A robot's tool changer has an air cylinder in its body. This part closes the cylinder and lies between body and arm. Heights are from the arm's flange face, positive into the arm.
- Arm flange to ISO 9409-1-50-4-M6: 63 mm across, recess 31.5 mm wide and 6 mm deep, four M6 on 50 mm. One 6 mm dowel on the same circle passes from the body into the flange.
- Body: top face at −5, cylinder bore 24 mm. Its upper air port is centred at −9.2. Four M6 screws clamp body and lid to the arm.
- The piston's spring is 8.5 mm across and must end at +0.5.
- The piston comes up against this part with its middle. Its rim lies 0.8 mm lower, so that air from the upper port gets over it.
- Air at 6 bar and 46 N of spring push it toward the arm.
- The changer must stay together off the arm, with nothing standing out of the flange face but the centring and the dowel.
- 4,000 a year.

Centring, cover and cylinder plug share one axis, so they are turned as one piece from 6061 and anodised.

The spring decides the height. It has to end above the flange face, so its 9 mm pocket runs up into the centring spigot. The spigot is 31.46 mm across and 4 mm high, which leaves 3.5 mm of metal over the spring and 2 mm free in the recess.

Air and spring push with 0.6·π·24²/4 + 46 = 317 N. The arm's flange backs the 5 mm plate round the recess, and the spigot stiffens the middle, so the lid hardly bends.

Below the plate a 23.92 mm plug goes 3.5 mm into the cylinder and stops the piston at −8.5. An O-ring in a groove 2 mm wide seals it there.

Off the arm two M3 screws hold the lid to the body, with their heads sunk 3.2 mm. The M6 holes are plain, and the dowel passes with 0.1 mm of play, so that it clocks the body to the flange and not to the lid.

The model, in build123d:

```python
"""Changer lid."""

from math import hypot
from types import SimpleNamespace
from build123d import *

CLEAR = {3: 3.4, 4: 4.5, 5: 5.5, 6: 6.6, 8: 8.5}
HEAD = {3: 5.5, 4: 7, 5: 8.5, 6: 10, 8: 13}  # ISO 4762
SLIP = 0.04
FLANGE = SimpleNamespace(d=63, pcd=50, screw=6, recess=31.5, recess_h=6, pin=6, t=12.6, proud=6.5)  # ISO 9409-1-50-4-M6
CHANGER = SimpleNamespace(d=66, lid=5, h=22, flat=30.5, barrel=22, nose=11, port_z=-12, port_r=25.5, pin_r=17, dowel=16, lid_pcd=40, lid_screws=(90, -90))
LOCK = SimpleNamespace(bore=24, rod=12, tip=7.7, stroke=5, grip=4, top=-8.5, floor=-19, seat=-20.5, ball=7, ball_z=-28, ball_r=7.4, balls=4, window=6.6, lip=0.6)  # it grips a tool short of its stop
LOCK_SPRING = SimpleNamespace(wire=1.2, outer=8.5, coils=11, fitted=18.5, free=32, z=-18, pocket=9)  # without air its 46 N keep the tool locked
GROOVE_W = 2
GROOVE_DEPTH = 1.15
DOWN = (Align.CENTER, Align.CENTER, Align.MAX)
CUT = Mode.SUBTRACT


def spaced(count, start=0):
    return [start + 360 * k / count for k in range(count)]


def on_circle(d, angles, z, turn=Location()):
    """Places on a bolt circle."""
    return [Rot(0, 0, a) * Pos(d / 2, 0, z) * turn for a in angles]


def broken(corners):
    """The points of an outline (r, z); a third number chamfers that corner."""
    points = []
    for k, (r, z, *size) in enumerate(corners):
        for other in (corners[k - 1], corners[(k + 1) % len(corners)]) if size else ():
            share = size[0] / hypot(other[0] - r, other[1] - z)
            points.append((r + (other[0] - r) * share, z + (other[1] - z) * share))
        points += [] if size else [(r, z)]
    return points


def section(corners):
    """The half section of a round piece."""
    with BuildSketch(Plane.XZ) as half:
        with BuildLine():
            Polyline(broken(corners), close=True)
        make_face()
    return half.sketch


def ring(bore, d, low, high, edge=0):
    return [(r, z, edge) if edge and r else (r, z) for r, z in ((bore / 2, low), (d / 2, low), (d / 2, high), (bore / 2, high))]


def drill(places, d, depth):
    with Locations(*places):
        Cylinder(d / 2, depth, align=DOWN, mode=CUT)


SPRING_SEAT, POCKET_R = LOCK_SPRING.z + LOCK_SPRING.fitted, LOCK_SPRING.pocket / 2
CHANGER_LID_OUTLINE = [(0, SPRING_SEAT), (POCKET_R, SPRING_SEAT), (POCKET_R, LOCK.top, 0.3), ((LOCK.bore - 2 * SLIP) / 2, LOCK.top, 0.3), ((LOCK.bore - 2 * SLIP) / 2, -CHANGER.lid), (FLANGE.d / 2, -CHANGER.lid, 0.3),
                       (FLANGE.d / 2, 0, 0.3), ((FLANGE.recess - SLIP) / 2, 0), ((FLANGE.recess - SLIP) / 2, 4, 0.5), (0, 4)]


def seal_groove(d, top):
    return d - 2 * GROOVE_DEPTH, d, top - GROOVE_W, top


LID_GROOVE = seal_groove(LOCK.bore, -CHANGER.lid - 0.5)
LID_SCREWS, LID_SINK = on_circle(CHANGER.lid_pcd, CHANGER.lid_screws, 0), 3.2  # they keep the changer together off the arm

with BuildPart() as lid:
    revolve(section(CHANGER_LID_OUTLINE), Axis.Z)
    revolve(section(ring(*LID_GROOVE)), Axis.Z, mode=CUT)
    drill(on_circle(FLANGE.pcd, spaced(4, 45), 0), CLEAR[6], CHANGER.lid)
    drill(on_circle(FLANGE.pcd, [180], 0), FLANGE.pin + 0.1, CHANGER.lid)
    drill(LID_SCREWS, CLEAR[3], CHANGER.lid)
    drill(LID_SCREWS, HEAD[3] + 0.5, LID_SINK)

result = lid.part
```
